- Purpose: gives the screws of a guide rail, or of a gear rack, their thread inside an aluminium beam.
- Beam: 1,260 long, with a T-slot open at both ends. The mouth is 8.2 wide, the lips 3 thick; below them the slot is 16 wide down to 8 mm from the face, then narrows to a floor at 11 mm.
- Rail and rack: 1,140 long, centred on the beam, with ten M5 screws at 120 mm pitch, symmetrical about the middle. The screws reach 10 mm below the beam's face.
- Load: the rail is pushed across its length with up to 1 kN, the rack along it with 650 N; both are held by clamping. Screws are tightened to about 5 kN.
- Yearly need: 75, for indoor use.

Ten loose nuts would each have to be found under a hole. One long bar slides in from the beam's end and lines up all ten threads once the first screw has caught.

Bright flat bar of 15 x 5 mm suits the slot: 0.5 mm free on each side, and just as thick as the slot's parallel part. It bears on 3.4 mm of each lip. Its length equals the rail's, 1,140 mm.

The thread is one diameter long. In S235 its flanks strip at roughly 11 kN, about twice the 5 kN preload; aluminium of the same thickness would leave less in hand. The screws end 2 mm below the bar and 1 mm above the slot's floor.

The work is a saw cut and ten tapped through holes, at ±60 to ±540 mm from the middle. The stock keeps its drawn faces, so nothing is milled.

The model, in build123d:

```python
"""Bridge slot bar."""

from collections import namedtuple
from functools import cache
from build123d import *

X = Vector(1, 0, 0)
Z = Vector(0, 0, 1)
UPRIGHT = (Align.CENTER, Align.CENTER, Align.MIN)
SLOT_LIP = 3
BAR_W, BAR_T = 15, 5
Guide = namedtuple("Guide", "rail_w rail_h rail_screw seat w length h gap across along screw thread")
GUIDE_20 = Guide(20, 17.5, 5, 10, 44, 78, 30, 4.6, 32, 36, 5, 6.5)
Y_RAIL_L = 1140
RAIL_PITCH = 120


def put(point, up=Z, along=None):
    """The place whose z axis is up and whose x axis is along."""
    return Plane(Vector(*point), x_dir=along or (X if abs(up.X) < 0.01 else Z.cross(up)), z_dir=up).location


def row(length, pitch):
    """As many places as fit on a length, about its middle."""
    count = int((length - 40) // pitch) + 1
    return [(k - (count - 1) / 2) * pitch for k in range(count)]


def block(x0, x1, y0, y1, z0, z1, mode=Mode.ADD):
    with Locations(((x0 + x1) / 2, (y0 + y1) / 2, (z0 + z1) / 2)):
        Box(abs(x1 - x0), abs(y1 - y0), abs(z1 - z0), mode=mode)


def boss(spots, way, d, length, mode=Mode.ADD):
    """Cylinders that start at the spots and run along way."""
    with Locations(*[put(p, way) for p in spots]):
        Cylinder(d / 2, length, align=UPRIGHT, mode=mode)


def drill(spots, way, d, depth):
    boss(spots, way, d, depth, Mode.SUBTRACT)


def slot_bar(length, pitch=RAIL_PITCH):
    """One long nut for all the screws of a rail."""
    with BuildPart() as part:
        block(-length / 2, length / 2, -BAR_W / 2, BAR_W / 2, -SLOT_LIP - BAR_T, -SLOT_LIP)
        drill([(x, 0, -SLOT_LIP) for x in row(length, pitch)], -Z, GUIDE_20.rail_screw, BAR_T)
    return part.part


@cache
def make_bridge_slot_bar():
    return slot_bar(Y_RAIL_L)


result = make_bridge_slot_bar()
```
